A robot's 6 kg battery slides out through a hatch in its rear wall. Design the outer end of the pack: it closes the hatch against rain, carries the lock and gives the hand a hold.

The hatch is 280 × 69 mm, corners R8, in a wall that leans 3° from upright, its lower edge inward. The pack's case is an aluminium tube, 206 × 66 mm outside with a 2 mm wall. It starts about 8 mm inside the wall and is centred on the hatch. Its bay leaves it 1 mm of play to each side 67 mm inside the wall, and 0.5 mm on two guide pins 200 mm further in. A foam gasket, 4 mm thick and 4 mm wide, runs round the hatch and should be squeezed by a quarter.

The lock has a 19 mm barrel with flats 16 mm apart and clamps a 12 to 14 mm wall, 122 mm left of centre. Keep within 60 mm of the wall, under the body's overhang, whose edge is 43 mm above the hatch's centre; the pack slides out below it. The pack must not rattle upward on kerbs. Allow a 200 N pull by a gloved hand. 100 a year.

Cover, handle, lock seats and plug for the case make one awkward shape, which sintered PA12 gives in a single piece without tooling.

The cover is 296 × 85 mm and 5 mm thick, parallel to the leaning wall and 2 mm off it. Its top passes 0.7 mm under the overhang's edge. A groove 1 mm deep holds the gasket, which leaves 3 mm for 4 mm of foam. Behind it a hollow plug goes 12 mm into the tube and is glued there, with 0.8 mm of play on each side.

The handle stands 58 mm off the wall, with a hold 112 mm wide and 40 mm deep, which is what a glove needs. At 44 mm off the wall the hold would be only 26 mm deep. Its bar is 16 × 11 mm. Taken as simply supported over 126 mm, it sees about 20 MPa at 200 N.

A 30 mm boss thickens the cover round the lock, and a hole with two flats stops the barrel from turning. But one lock alone would hold only the left end. The foam could then turn the pack in its bay by 1.5 mm in 200 mm, which would let the cover's right end out by 2 mm, and the foam there is squeezed by only 1 mm, so rain would get in. So the cover has a second lock, with the same boss and hole, 122 mm right of centre. Its tongue points right, and one key fits both locks. Each tongue's screw is driven from inside the robot, through a 14 mm hole in the funnel that leads to the bay. The funnel has that hole only on the left, so its designer is asked for another, 122 mm right of centre. Two ribs on top stay 0.4 mm under the hatch's edge and hold the pack down.

The model, in build123d:

```python
"""Battery front. The cap that shuts the hatch, with the handle and the seats of the two locks.

x points forward, y to the robot's left and z up. The origin is on the floor under the robot's middle axle; the hatch's centre lies 376 behind it and 160 above it.
"""

import math
from build123d import *

DRAFT = 3
Z_DECK = 238
PAN_REAR = -380
CAM_D, CAM_FLATS, CAM_WALL = 19, 16, 12  # the double-D of a 19 mm cam lock
PACK_W, PACK_H, PACK_WALL, PACK_X, PACK_MID = 206, 66, 2, (-368, -112), 160
HATCH_W = 280
HATCH_H = 69
RAIL_Y = 80
CAM_LOCK_Y = 122
SPIGOT_PLAY = 0.8
HATCH_GAP = 2
GASKET_W = 4
GASKET_SEAT = 1
Y = Vector(0, 1, 0)
ORIGIN = Location()
CUT, KEEP = Mode.SUBTRACT, Mode.INTERSECT


def sin(degrees):
    return math.sin(math.radians(degrees))


def cos(degrees):
    return math.cos(math.radians(degrees))


def tan(degrees):
    return math.tan(math.radians(degrees))


def facing(point, normal, along=None):
    """A place whose z axis is the normal."""
    return Plane(point, x_dir=along, z_dir=normal).location


def raised(places, height):
    return [at * Pos(0, 0, height) for at in places]


HATCH = facing((PAN_REAR + (Z_DECK - PACK_MID) * tan(DRAFT), 0, PACK_MID), (-cos(DRAFT), 0, -sin(DRAFT)), Y)


def slab(xs, ys, zs, mode=Mode.ADD):
    with Locations(tuple(sum(span) / 2 for span in (xs, ys, zs))):
        Box(*(abs(b - a) for a, b in (xs, ys, zs)), mode=mode)


def rod(d, z0, z1, places=(ORIGIN,), mode=Mode.ADD):
    if places:
        with Locations(*raised(places, (z0 + z1) / 2)):
            Cylinder(d / 2, abs(z1 - z0), mode=mode)


def double_d(at):
    """The seat of a cam lock, whose flats keep its barrel from turning."""
    with BuildSketch(Plane(at)) as seat:
        Circle(CAM_D / 2 + 0.15)
        Rectangle(2 * CAM_D, CAM_FLATS + 0.3, mode=KEEP)
    extrude(seat.sketch, -CAM_WALL - 2, mode=CUT)


def outline(points, frame=Plane.XY):
    """A polygon; a third number rounds that corner."""
    with BuildSketch() as sketch:
        Polygon(*(p[:2] for p in points), align=None)
        for x, y, *radius in points:
            if radius:
                fillet(sketch.vertices().sort_by_distance((x, y, 0))[0], radius[0])
    return frame * sketch.sketch


def rounded(length, width, radius, at=ORIGIN):
    with BuildSketch() as sketch:
        if 2 * radius < min(length, width):
            RectangleRounded(length, width, radius)
        else:
            SlotOverall(max(length, width), min(length, width), rotation=0 if length > width else 90)
    return at * sketch.sketch


def pad(length, width, radius, z0, z1, places=(ORIGIN,), mode=Mode.ADD):
    """A rounded rectangle or slot between two heights."""
    for at in raised(places, min(z0, z1)):
        extrude(rounded(length, width, radius, at), abs(z1 - z0), dir=Plane(at).z_dir, mode=mode)


def across(points, ys, mode=Mode.ADD):
    """An outline in x and z, extruded between two values of y."""
    extrude(outline(points, Plane.XZ.offset(-min(ys))), abs(ys[1] - ys[0]), dir=Y, mode=mode)


def case_spigot(xs):
    """The hollow plug of an end cap, glued into the case."""
    for less, mode in ((PACK_WALL + SPIGOT_PLAY, Mode.ADD), (PACK_WALL + SPIGOT_PLAY + 3, CUT)):
        slab(xs, (less - PACK_W / 2, PACK_W / 2 - less), (PACK_MID + less - PACK_H / 2, PACK_MID + PACK_H / 2 - less), mode)


def gasket_outline(grow=0):
    with BuildSketch() as sketch:
        for out, mode in ((1.5 + GASKET_W + grow, Mode.ADD), (1.5 - grow, CUT)):
            RectangleRounded(HATCH_W + 2 * out, HATCH_H + 2 * out, 8 + out, mode=mode)
    return sketch.sketch


locks = [HATCH * Pos(y, 0) for y in (-CAM_LOCK_Y, CAM_LOCK_Y)]  # one at each end, so that the foam cannot push either out
top, rib = PACK_MID + PACK_H / 2, PACK_MID + HATCH_H / 2 - 0.4
with BuildPart() as part:
    slab((PAN_REAR - 4, PACK_X[0]), (-PACK_W / 2, PACK_W / 2), (PACK_MID - PACK_H / 2, top))
    for y in (-RAIL_Y, RAIL_Y):  # ribs that hold the pack down under the hatch's edge
        across([(PAN_REAR - 4, top), (PACK_X[0], top), (PACK_X[0] - 4, rib), (PAN_REAR - 4, rib)], (y - 15, y + 15))
    case_spigot((PAN_REAR - 4, PACK_X[0] + 12))
    split(bisect_by=Plane(HATCH * Pos(0, 0, 4)), keep=Keep.BOTTOM)
    pad(HATCH_W + 16, HATCH_H + 16, 16, HATCH_GAP, 7, [HATCH])
    extrude(HATCH * Pos(0, 0, HATCH_GAP) * gasket_outline(0.3), GASKET_SEAT, mode=CUT)
    rod(30, 7, 14, locks)
    for lock in locks:
        double_d(lock * Pos(0, 0, 14))
    for half, reach, mode in ((70, 58, Mode.ADD), (56, 47, CUT)):  # the handle, with room for a glove
        extrude(outline([(-half, 7), (half, 7), (half, reach, reach - 37), (-half, reach, reach - 37)], Plane(HATCH * Rot(90, 0, 0))), 8, both=True, mode=mode)

result = part.part
```
